- Spindle that turns a pressure gauge's pointer: 270° for 24° of a toothed sector.
- Heights run forward from the back plate's front face.
- Bearings, brass: 2.00 mm holes, from -1 to 0 and from 7.3 to 9.3 mm.
- Sector: cut as a 158-tooth wheel, module 0.3, 20°, profile shift -0.3. Centre distance 25.85 mm, height 5.2 to 6.0 mm, with 0.2 mm of end play each way.
- Hairspring collet: 3.00 mm bore, pressed on from behind, front face at 4.4 mm.
- Pointer hub: 1:10 tapered bore, 1.70 mm at height 12.7 and 1.35 mm at 16.2. A thumb pushes it on; it is pulled off for resetting.
- Turns up to 296°, against at most 0.4 N·mm from the hairspring.
- Unsealed case, no oil, -60 to +60 °C.
- 50,000 a year.

The ratio sets the teeth: 158 × 24 / 270 = 14. With so few, a standard tooth would be undercut at the root. A profile shift of +0.3 prevents that and pairs with the sector's -0.3.

The teeth run from 4.4 to 6.8 mm, 0.8 mm past the sector on each side, so end play can't unmesh them. Their rear face is also the stop for the collet. The shaft is 3.03 mm, for a press fit in the 3.00 mm bore, and lies below the 3.6 mm tooth roots, where the hob passes clear.

Pivots of 1.96 mm leave 0.04 mm in the bearings, and the shoulders leave 0.2 mm at each end. In front, the pivot runs straight into a 1:10 taper. It is 0.02 mm larger than the hub's bore, so a push makes it grip.

Nickel silver runs dry in brass and doesn't rust in room air as plain steel would. Pivots, collet seat and taper are turned in one chucking, which keeps them concentric; the teeth are hobbed afterwards.

CAD program (CadQuery, mm):

```python
"""Pinion."""

from math import acos, cos, degrees, pi, radians, sin, tan
import cadquery as cq

POINTER_T = 0.5
POINTER_Z = 29.6
HUB_HEAD_T = 0.6
HUB_L = 2
NOSE_D, NOSE_TAPER, NOSE_GRIP = 1.7, 1 / 10, 0.02  # a thumb seats the hub on the spindle's taper
THRUST_L = 0.3
PAD_Z = 13.5
TUBE_Z = 12.5
CAP_L = 16
MODULE = 0.3
PINION_TEETH = 14
SHIFT = 0.3
BACKLASH = 0.02
PLATE_T = 1
PLATE_GAP = 8
END_PLAY = 0.2
PIVOT_HOLE, PIVOT_PLAY, PIVOT_L, SHAFT_D, PINION_L, TIGHT = 2, 0.04, 1.5, 3, 2.4, 0.03
STRIP = 0.8
STAKE_T = 0.4
BREAK = 0.2


def polar(radius, angle):
    return radius * cos(radians(angle)), radius * sin(radians(angle))


COLUMN_Z = PAD_Z + PLATE_T
FRONT_Z = COLUMN_Z + PLATE_GAP
SECTOR_Z = TUBE_Z + CAP_L / 2 - STRIP
PINION_Z = SECTOR_Z + (STRIP - PINION_L) / 2
BUSH_Z = FRONT_Z - STAKE_T - THRUST_L
HUB_Z, HUB_TOP = POINTER_Z - STAKE_T - HUB_L, POINTER_Z + POINTER_T + HUB_HEAD_T
NOSE_Z = HUB_Z - (PIVOT_HOLE - PIVOT_PLAY - NOSE_D - NOSE_GRIP) / NOSE_TAPER  # the taper runs out into the pivot, with no shoulder
PIVOT = (PIVOT_HOLE - PIVOT_PLAY, PIVOT_L)
SPINDLE_STEPS = END_PLAY - PIVOT_L, [PIVOT, (SHAFT_D + TIGHT, BUSH_Z - COLUMN_Z - 2 * END_PLAY), (PIVOT[0], NOSE_Z - BUSH_Z + END_PLAY)]
NOSE_END = ((NOSE_D + NOSE_GRIP - (HUB_TOP - HUB_Z) * NOSE_TAPER) / 2, HUB_TOP - COLUMN_Z)


def stepped(z, steps):
    """The half profile of a round piece along z."""
    points = [(0, z)]
    for d, length in steps:
        points += [(d / 2, z), (d / 2, z + length)]
        z += length
    return points


def tip_radius(teeth, shift):
    return MODULE * (teeth / 2 + 1 + shift)


def root_radius(teeth, shift):
    return tip_radius(teeth, shift) - 2.25 * MODULE


def flank(teeth, shift):
    """One 20 degree involute flank, as radii and half angles of the tooth."""
    pressure = radians(20)
    base, tip = MODULE * teeth / 2 * cos(pressure), tip_radius(teeth, shift)
    points = []
    for k in range(5):
        radius = base + (tip - base) * k / 4
        roll = acos(min(1, base / radius))
        half = (pi / 2 + 2 * shift * tan(pressure) - BACKLASH / MODULE) / teeth + tan(pressure) - pressure - tan(roll) + roll
        points.append((radius, degrees(half)))
    return points


def gear(teeth, shift):
    """The outline of all the teeth, with radial flanks below the base circle."""
    tip, root = tip_radius(teeth, shift), root_radius(teeth, shift)
    side = flank(teeth, shift)
    foot, pitch = side[0][1], 360 / teeth
    outline = cq.Workplane("XY", origin=(0, 0, PINION_Z - COLUMN_Z)).moveTo(*polar(root, -foot))
    for i in range(teeth):
        turn = i * pitch
        rise = [polar(radius, turn - half) for radius, half in side]
        fall = [polar(radius, turn + half) for radius, half in reversed(side)]
        outline = (
            outline.lineTo(*rise[0])
            .spline(rise[1:], includeCurrent=True)
            .threePointArc(polar(tip, turn), fall[0])
            .spline(fall[1:], includeCurrent=True)
            .lineTo(*polar(root, turn + foot))
            .threePointArc(polar(root, turn + pitch / 2), polar(root, turn + pitch - foot))
        )
    return outline.close()


spindle = (
    cq.Workplane("XZ")
    .polyline(stepped(*SPINDLE_STEPS) + [NOSE_END, (0, NOSE_END[1])])
    .close()
    .revolve(360, (0, 0, 0), (0, 1, 0))
    .faces("<Z or >Z")
    .edges()
    .chamfer(BREAK)
)

result = spindle.union(gear(PINION_TEETH, SHIFT).extrude(PINION_L))
```
